A padded arm cuff is drawn tight by a 1.2 mm lace, and this part holds the lace's loop on the cuff's rigid cradle, yet must come off by hand when the lace is slack. It hangs on a bar 6 mm high and 2.4 mm thick, above a window about 30 mm wide; behind the bar's lower edge is a rebate 23 mm wide, 1.2 mm deep and about 1.7 mm high, and above the bar the cuff's band curves away at 58 mm radius, level with the bar's back. The lace pulls up along the band with 50 N at most, in sweat and dust, and 400 are needed a year.

The lace pulls upward, so the hook reaches under the bar and lets the tension hold it there. I sinter it in PA12, which forms the claw and the lace hole in one piece.

The claw is 22 mm wide for the 23 mm rebate. Its toe is 1 mm thick and turns up behind the bar's lower edge, so the hook can't slip off outward. With the lace slack, the wearer lifts the tail and draws the hook down about 2 mm, and the toe comes out from behind the bar.

The thinnest strip over the bar is 2.4 mm. The pull acts about 3 mm from its middle: 50 N × 3 mm on 22 × 2.4² / 6 mm³ is 7 MPa, and the pull itself adds 50 N / (22 × 2.4 mm²) = 1 MPa, which makes 8 MPa.

The body is 28 mm wide, with a 2 mm hole along it for the 1.2 mm lace, so that the lace can slide and even out its two sides. The lace turns a right angle over each of the hole's mouths with up to 25 N, and on a sharp edge it would catch and fray, so both mouths are rounded to a radius of 1 mm. The underside slopes down to follow the band.

The part in CadQuery (millimetres):

```python
"""Lace hook. X runs along the bar, Y up the band and Z outward; the origin is the middle of the bar's back."""

import cadquery as cq

CLAW_W, CLAW_TIP, HOOK_LACE = 22, (-2.1, 1.1), (11.5, 1.8)  # the claw reaches into a rebate under the bar


def outline(corners):
    """A sketch through corners (x, y) or (x, y, radius)."""
    sketch = cq.Sketch().polygon([corner[:2] for corner in [*corners, corners[0]]])
    for x, y, *radius in corners:
        if radius:
            corner = cq.selectors.NearestToPointSelector((x, y, 0))
            sketch = sketch.reset().vertices(corner).fillet(radius[0])
    return sketch.reset()


def along_x(width):
    return cq.Workplane("YZ", origin=(-width / 2, 0, 0))


bar = along_x(28).placeSketch(
    outline([(-3.6, 3.6), (3.4, 2.5), (3.6, 0.2), (15, -1.4), (15, 4.5, 2.5), (1, 8.5, 1.5), (0, 6.5, 1), (-3.6, 6)])
).extrude(28)
claw = along_x(CLAW_W).placeSketch(
    outline([(-3.6, 6), (-6, 5.7, 1.5), (-6, 0.1, 1), (CLAW_TIP[0], 0.1), CLAW_TIP, (-3.6, CLAW_TIP[1])])
).extrude(CLAW_W)

hook = bar.union(claw).cut(along_x(28).moveTo(*HOOK_LACE).circle(1).extrude(28))
hook = hook.edges("%CIRCLE").sort(lambda e: e.Length())[-2:].fillet(1)  # the hole's mouths, over which the taut lace turns

result = hook
```
